We need a brightness knob for a handheld medical lamp, turned by the thumb of the hand that holds the grip. It sits on a potentiometer with a plain round 6 mm shaft that turns 300 degrees.

Measured from the panel's face: the shaft ends at 7.0 mm, the potentiometer's 7 mm threaded bush ends at 2.2 mm, and its nut is 2 mm high and 9 mm across flats. The face is a round flat, 14.0 mm across, sunk into the curved back of the grip. The knob must turn freely inside that flat, hide the nut and come off for service.

Users may wear gloves, and the lamp is wiped between patients. Quantity: 1,000 a year.

A 13 mm knob leaves 0.5 mm all round in the 14 mm flat. It is turned from aluminium bar and anodised black, with 32 straight flutes, 0.3 mm deep, for the thumb.

The nut measures 10.4 mm across its corners, so the underside has a recess of 10.6 mm, 2 mm deep. Fitted 0.5 mm off the panel, the knob covers the nut and touches neither nut nor bush. Above the recess, a blind 6.1 mm bore takes the shaft and ends 0.3 mm beyond it, which leaves a closed top 1.2 mm thick.

The shaft has no flat or spline, so an M2.5 set screw grips it from the side. The wall there is 3.4 mm, enough to sink a 3 mm screw. The outside is knurled and the knob parted off, then it is bored from the other side.

The model, in CadQuery:

```python
"""Knob. z = 0 is its underside, 0.5 mm off the panel's face, and z runs away from the panel."""

import cadquery as cq

KNOB = [(5.3, 0), (6.5, 0), (6.5, 8), (0, 8), (0, 6.8), (3.05, 6.8), (3.05, 2), (5.3, 2)]  # for a 6 mm shaft
KNOB_CHAMFER = 0.6
KNURL = (6.5, 0, 8, 32)  # r, from, to, flutes
KNURL_DEPTH = 0.3
KNOB_SCREW = (6.5, 0, 4.4)


def knurl():
    """The flutes of a straight knurl."""
    r, z0, z1, count = KNURL
    flute = (
        cq.Workplane("XY")
        .polyline([(-KNURL_DEPTH, 0), (0.1, -0.5), (0.1, 0.5)])
        .close()
        .extrude(z1 - z0)
        .val()
    )
    return (
        cq.Workplane("XY", origin=(0, 0, z0))
        .polarArray(r, 0, 360, count)
        .eachpoint(lambda loc: flute.moved(loc))
    )


def drilled(place, d, depth):
    """A flat-floored hole along -X from the given place."""
    return cq.Workplane("YZ", origin=place).workplane(offset=1).circle(d / 2).extrude(-(depth + 1))


knob = (
    cq.Workplane("XZ")
    .polyline(KNOB)
    .close()
    .revolve(360, (0, 0, 0), (0, 1, 0))
    .faces(">Z")
    .edges()
    .chamfer(KNOB_CHAMFER)
    .cut(knurl())
    .cut(drilled(KNOB_SCREW, 2.5, 6))
)

result = knob
```
